This is the lower shell of a survey drone's pod. It hides the electronics and carries two antennas; the payload hangs from posts that pass through it. 120 a year, with little money for tooling.

Datum: the rim plane, on the cross spar's centre line; y runs aft.

- Meet the cover's rim: 126 wide, nose at y = −145.5, tail at 234, sides straight from −45 to 60.
- Come off downward past a fixed spar, 38.1 wide, whose underside is 21.35 below the rim. Fairings start 63.4 each side of centre.
- Clear four 7.94 mm posts at (±30, ±52), and let a 64 × 89 camera plate drop out between them.
- Stay above a payload plate whose top is 75.65 below the rim.
- Take two 1/4-36 antenna sockets at (±16, 140), pointing down.
- Let air reach a circuit board centred at y = 90.
- Take two nylon bulkheads, bonded inside the nose and the tail from 4.65 to 16 mm below the rim. They are screwed to the battery tray and hold the shell up.

The shell carries little more than itself, so it can be thin: polycarbonate 1 mm thick, thermoformed on a single former and then milled. The shell has about twice the area of its mouth, so it takes 2 mm sheet to end near 1 mm on average, with more on the floor and less on the sides. An injection mould this size would not pay at 120 a year.

Forming wants draft and round corners. The side leans in slightly for the first 18 mm, then tucks in to a floor 75 mm down, with an 8 mm radius round it. That leaves 0.65 mm above the payload plate as drawn, with a floor 1.1 mm thick. But the floor touches the former first and can stay near 2 mm thick; its underside would then lie 75.9 mm down and foul the plate. The former must be made 1 mm shallower than the drawn inside, which leaves 0.75 mm even then.

A notch 41 mm wide and 23 mm deep, open at the rim, clears the spar by about 1.5 mm each side and below, so the belly drops straight off. The half width of 63 mm leaves 0.4 mm to the fairings. The notch's lower corners are rounded to 3 mm, because a cutter cannot leave them square and polycarbonate cracks from a sharp corner; they still clear the spar's corners by 0.9 mm.

The floor opening is 70 × 114 mm. Its 5 mm corners are concentric with the posts and clear them by 1 mm; the camera plate has 3 mm each side. Five slots under the board let air through, and two 6.5 mm holes take the antenna sockets.

CAD program (build123d, mm):

```python
"""Belly."""

import functools
from build123d import *

SIDES = (1, -1)
RIM = (0, 63, -145.5, -45, 60, 234, 0.6)
CREASE = (-18, 62, -144, -45, 60, 231, 0.6)
BELLY_ROWS = [CREASE, (-38, 58.5, -133, -40, 60, 216, 0.6), (-57, 52.5, -115, -35, 60, 196, 0.62),
              (-75, 45, -93, -30, 60, 170, 0.68)]
FLOOR_Z, FLOOR_R = BELLY_ROWS[-1][0], 8
BELLY_WALL = 1
BELLY_FLOOR = 1.1
NOTCH_W, NOTCH_DEPTH, NOTCH_R = 41, 23, 3  # open upward, so that the belly drops off the spar
BAY, BAY_R = (70, 114), 5  # the opening through which the camera drops out
ANTENNA_X = 16
ANTENNA_Y = 140
SMA_HOLE = 6.5
BELLY_VENTS, BELLY_VENT = [(x, 90) for x in (-24, -12, 0, 12, 24)], (44, 5)  # under the board


def outline(z, half, nose, front, back, tail, full, inset=0):
    """The pod's outline at one height: straight sides between a round nose and a long tail."""
    half = half - inset
    with BuildSketch(Plane.XY.offset(z)) as plan:
        with BuildLine():
            for start, tip in ((front, nose + inset), (back, tail - inset)):
                near, far = start + full * (tip - start), start + (1.6 - full / 2) * (tip - start)
                waist = 0.8 * full * half
                Bezier((half, start), (half, near), (waist, far), (-waist, far), (-half, near), (-half, start))
            for x in SIDES:
                Line((x * half, front), (x * half, back))
        make_face()
    return plan.sketch


def outline_between(a, b, z, inset=0):
    share = (z - a[0]) / (b[0] - a[0])
    return outline(*(p + share * (q - p) for p, q in zip(a, b)), inset=inset)


@functools.cache
def tub(inset, top):
    """The belly's solid form: a drafted strip over a rounded bilge."""
    lean = (1, 1.1, 1.3, 1.5)  # a sloping wall is wider in plan
    rows = [*BELLY_ROWS[:-1], (FLOOR_Z + inset * BELLY_FLOOR / BELLY_WALL, *BELLY_ROWS[-1][1:])]
    with BuildPart() as part:
        loft([outline(*row, inset=inset * k) for row, k in zip(rows, (*lean[:-1], lean[-1] - 0.9))])
        fillet(part.faces().sort_by(Axis.Z)[0].edges(), FLOOR_R - inset)
        loft([outline_between(RIM, CREASE, z, inset) for z in (CREASE[0], top)])
    return part.part


with BuildPart() as part:
    add(tub(0, 0))
    add(tub(BELLY_WALL, 1), mode=Mode.SUBTRACT)
    with BuildSketch(Plane.YZ):
        RectangleRounded(NOTCH_W, 2 * NOTCH_DEPTH, NOTCH_R)
    extrude(amount=70, both=True, mode=Mode.SUBTRACT)
    with BuildSketch(Plane.XY.offset(FLOOR_Z)):
        RectangleRounded(*BAY, BAY_R)
        with Locations(*[(x * ANTENNA_X, ANTENNA_Y) for x in SIDES]):
            Circle(SMA_HOLE / 2)
        with Locations(*BELLY_VENTS):
            SlotOverall(*BELLY_VENT, rotation=90)
    extrude(amount=6, both=True, mode=Mode.SUBTRACT)

result = part.part
```
